The shortest valve loop of the cornet is a small slide standing straight out from the valve's casing. I need the fixed tube that guides one of its legs; there are two per instrument, 1,200 a year.

Datum is the casing's axis. The casing is 20 mm in diameter with an 11 mm port, and your tube stands square on it, centred on the port. Its partner stands 17 mm away, parallel. The leg is 12.52 mm outside; its end comes to 10.5 mm from the datum when the slide is home. The slide's shoulder must then rest on your tube's mouth at 26 mm.

The joint to the casing is made by torch. The slide is set by hand, drawn by up to 12.5 mm, and must hold its place with grease and seal against 0.1 bar of wet air.

With so short a leg, 15.5 mm in the tube, the fit does all the guiding. The bore is honed to 12.55 mm, 0.03 mm over the leg, and only after brazing, because the torch would spoil it.

The tube is drawn C260, 13.5 mm outside, which leaves 3.5 mm to its partner for the torch and for polishing. It is sawn 18.7 mm long, starting 7.3 mm from the casing's axis, and that end is coped to the 20 mm cylinder. The saddle then reaches down the casing's sides all round the port and keeps the tube square to the casing's axis while it is brazed. It can still slide along the casing and swing round it, so a jig with a mandrel in each bore holds the pair over their ports, 17 mm apart and parallel. Above the casing's crown 16 mm remains, so the leg ends 0.5 mm short of it and the shoulder meets the mouth first.

The outside is nickel-plated and the bore is masked.

The model, in CadQuery:

```python
"""Second tube. The origin is at its sawn end, 7.3 mm out from the casing's axis; z points to the mouth."""

import cadquery as cq

TUBE, WALL, GAP = 12.5, 0.5, 0.05  # the honed bore is GAP over TUBE
SLEEVE = TUBE + 2 * WALL
CASING_D = 20
SECOND_MOUTH = 26
COPE_FROM = 7.3
SOCKET_R = (TUBE + GAP) / 2

# Drawn tube, honed once it is soldered in place.
tube = (
    cq.Workplane("XY")
    .circle(SLEEVE / 2)
    .circle(SOCKET_R)
    .extrude(SECOND_MOUTH - COPE_FROM)
)

# the casing's axis, seen from a piece that is brazed over one of its ports
casing = (
    cq.Workplane("XZ", origin=(0, 0, -COPE_FROM))
    .circle(CASING_D / 2)
    .extrude(CASING_D, both=True)
)

# Cuts the saddle for the casing.
result = tube.cut(casing)
```
